This part closes the lower end of an air cylinder and ties it to the frame below. Its flat underside is the datum.

- Frame: a ring under the datum with eight 13.5 mm holes on a 160 mm circle, the first at 22.5°, for screws from below. The ring reaches 93 mm to front and back and 118 mm to the sides.
- Stem guide: 59.9 mm diameter, up to 27 mm above the datum, with an O-ring between 8 and 13 mm.
- Tube: 298.5 mm bore, 318.5 mm outside. Its mouth is flared for the first 4 mm.
- Six M16 tie rods on a 342 mm circle, the first at 0°, with 27.4 mm washers underneath.
- Piston: its underside stops 32 mm above the datum when the valve is shut. Leave at least 3 mm.
- One 3/8 NPT air connection, reached from below.

At 10 bar the rods pull up with 70 kN while the frame's screws hold down. Dry air inside, weather outside. 300 a year.

The worst load is not pressure but bending: rods pull at 171 mm radius and screws hold at 80 mm. Across a diameter that gives 35,000 N x (109 - 51) mm / 28,700 mm³, about 70 MPa on average, so S235 plate is enough.

I make it 28 mm thick, which leaves 4 mm under the piston. The eight M12 holes are drilled 23 mm deep and stay 5 mm short of the chamber.

A 298.3 mm spigot centres the tube. Its O-ring groove starts 4.5 mm above the rim, past the tube's flare, and squeezes a 3.5 mm cord by 21%. The 370 mm diameter just covers the rods' washers.

The air port sits 125 mm behind the axis, clear of the frame's ring. It opens into a ring-shaped recess 4 mm deep, so air spreads under the piston even when the two touch. The 60 mm guide bore has a tapered mouth to lead the O-ring in. Spigot, groove and bore are turned in one set-up.

The model, in CadQuery:

```python
"""Bottom cover."""

import math
import cadquery as cq

YOKE_PCD = 160
YOKE_SCREWS = 8
COVER_D = 370
BOTTOM_RIM = 15
BOTTOM_T = 28
BORE, SPIGOT_PLAY = 298.5, 0.2
LEAD_IN, LEAD_ANGLE = 2, 30  # where the stem guide enters its bore
RECESS_OUT, RECESS_IN, RECESS_DEPTH = 138, 100, 4  # radii and depth of the air spaces
PORT_D = 17.15
PORT_R = 125
PORT_DRILL, PORT_THREAD_L = 14.75, 19.5  # to the taper tap's tip
BOTTOM_PORT_ANGLE = 90  # at the back, clear of the frame's ring
ROD_PCD = 342
RODS = 6
ROD_HOLE = 17.5
EDGE = 0.3  # broken edges
COVER_GROOVE = (293, 4.5, 4.5)
GUIDE_D = 60
M12 = 12
YOKE_SCREW_TAP = (M12, 10.2, 20, 23)


def polar(r, angle):
    return r * math.cos(math.radians(angle)), r * math.sin(math.radians(angle))


ROD_XY = [polar(ROD_PCD / 2, k * 360 / RODS) for k in range(RODS)]
YOKE_SCREW_XY = [polar(YOKE_PCD / 2, (k + 0.5) * 360 / YOKE_SCREWS) for k in range(YOKE_SCREWS)]
BOTTOM_PORT_XY = polar(PORT_R, BOTTOM_PORT_ANGLE)
LEAD_STEP = LEAD_IN * math.tan(math.radians(LEAD_ANGLE))


def band(inner_d, outer_d, z, height):
    return cq.Workplane("XY", origin=(0, 0, z)).circle(outer_d / 2).circle(inner_d / 2).extrude(height)


def blind_threads(points, d, drill, depth, drill_depth):
    """The room of blind tapped holes that run from z = 0 up."""
    drilled = cq.Workplane("XY").pushPoints(points).circle(drill / 2).extrude(drill_depth)
    tapped = cq.Workplane("XY").pushPoints(points).circle(d / 2).extrude(depth)
    return drilled.union(tapped)


def make_cover(thickness, rim, port):
    """A cover with its outer face on z = 0 and its spigot up."""
    groove_d, groove_w, groove_at = COVER_GROOVE
    spigot_d = BORE - SPIGOT_PLAY
    return (
        cq.Workplane("XY")
        .circle(COVER_D / 2)
        .extrude(rim)
        .edges("%CIRCLE")
        .chamfer(EDGE)
        .faces(">Z")
        .workplane()
        .circle(spigot_d / 2)
        .extrude(thickness - rim)
        .faces(">Z")
        .edges()
        .chamfer(EDGE)
        .faces(">Z")
        .workplane()
        .pushPoints(ROD_XY)
        .hole(ROD_HOLE)
        .cut(band(groove_d, BORE, rim + groove_at, groove_w))
        .cut(band(2 * RECESS_IN, 2 * RECESS_OUT, thickness - RECESS_DEPTH, RECESS_DEPTH))
        .cut(blind_threads([port], PORT_D, PORT_DRILL, PORT_THREAD_L, thickness))
    )


guide_bore = cq.Workplane("XY").circle(GUIDE_D / 2).extrude(BOTTOM_T)
lead_in = cq.Workplane(obj=cq.Solid.makeCone(GUIDE_D / 2 + LEAD_STEP, GUIDE_D / 2, LEAD_IN))

result = (
    make_cover(BOTTOM_T, BOTTOM_RIM, BOTTOM_PORT_XY)
    .cut(guide_bore)
    .cut(lead_in)
    .cut(blind_threads(YOKE_SCREW_XY, *YOKE_SCREW_TAP))
)
```
